- Carries one rubber latch in a cooler's lid.
- Datum: the middle of the latch's pocket. The pocket reaches 10.5 mm either way, and beyond it stands a foam-filled polyethylene cheek, 20 mm thick, on each side.
- Both cheeks are drilled through at 6.3 mm, in line.
- The latch's eye is 18 mm wide with a 6.7 mm hole, and must turn freely.
- Greatest pull from the latch: 55 N, square to the axis.
- The owner must be able to push it out from one end to change the latch, yet it must not creep out in use.
- Nothing may stand out of the cheeks, where hands and ropes pass.
- Salt spray. Two per cooler: 10,000 a year.

Strength hardly matters here: 55 N at the middle of a 21 mm gap gives 0.29 Nm, or about 12 MPa in a 6.35 mm rod. Salt and fit decide instead. I cut it from quarter-inch 304 stainless rod, a stock size that needs no turning to diameter.

It is 0.05 mm over the cheeks' holes and 0.35 mm under the latch's, so it stays put while the latch swings. A knurl at the outer end bites into the polyethylene against creeping. The length is 61 mm, the pocket and both cheeks together, which leaves the ends flush and within reach of a punch. Both ends have a 0.5 mm chamfer to lead them in.

The part in OpenSCAD (millimetres):

```openscad
// Latch pin. It runs right through both cheeks, and is pushed out by its inner end, from the lid's finger recess between the two latches, to change the latch.
//
// z = 0 is its outer end, 30.5 mm from the middle of the pocket, and the pin runs inward along -z.
// The knurl, on the outer 15 mm, is drawn plain.

$fn = 96;

PIN_CHAMFER = 0.5;
POCKET_W = 21;
CHEEK = 20;
LATCH_PIN_D = 6.35;
LATCH_PIN_L = POCKET_W + 2 * CHEEK;
diameter = LATCH_PIN_D;
length = LATCH_PIN_L;

module pin() {
    rotate_extrude()
        polygon([
            [0, -length],
            [diameter / 2 - PIN_CHAMFER, -length],
            [diameter / 2, -length + PIN_CHAMFER],
            [diameter / 2, -PIN_CHAMFER],
            [diameter / 2 - PIN_CHAMFER, 0],
            [0, 0]
        ]);
}

pin();
```
